- One sits at each end of a servo motor's rotor. Metal is drilled out of it to balance the rotor, and it stops the magnets endwise.
- Shaft: steel, 28.05 js6, with no key. The front ring rests against a 32 mm collar.
- Rotor: a steel sleeve 53 across, with magnets on it out to 59.
- The finished rotor, about 2.8 kg, slides in through a 61.5 bore.
- The ring must not carry the magnets' flux across their ends.
- 6,000 rpm, up to 110 °C. It must never work loose.
- 12,000 a year.

Steel would short the magnets' flux at the rotor's ends, so the ring is aluminium 6061-T6, turned from thick-walled tube.

Aluminium grows faster than the shaft, and that sets the bore. At 27.97 H7 on 28.05 js6, at least 0.05 mm of fit exists cold, and 90 K of warming takes about 0.03 of it. The ring still grips at 110 °C with no key or screw. It goes on hot, at just under 200 °C.

The outside is 58: enough to cover most of the magnets' ends, and small enough to pass the 61.5 bore. At 5 mm thick, one 5 mm hole drilled through at radius 22 takes out 0.27 g, a correction of 6 g mm. That is about what a 2.8 kg rotor is allowed at each end for grade G2.5 at 6,000 rpm. The bore has 0.5 mm lead-ins on both sides, so either face can go first.

The model, in CadQuery:

```python
"""Balance ring."""

import cadquery as cq

LEAD_IN = 0.5
SLEEVE_BORE = 28
SLEEVE_FIT = 0.05
RING_D, RING_T, RING_FIT = 58, 5, 0.08                  # aluminium: 0.05 of the fit is left when hot
RING_BORE = SLEEVE_BORE + SLEEVE_FIT - RING_FIT

disc = (
    cq.Workplane("XY")
    .circle(RING_D / 2)
    .circle(RING_BORE / 2)
    .extrude(RING_T)
    .edges(cq.selectors.RadiusNthSelector(0))
    .chamfer(LEAD_IN)
    .edges(cq.selectors.RadiusNthSelector(-1))
    .chamfer(0.3)
)

result = disc
```
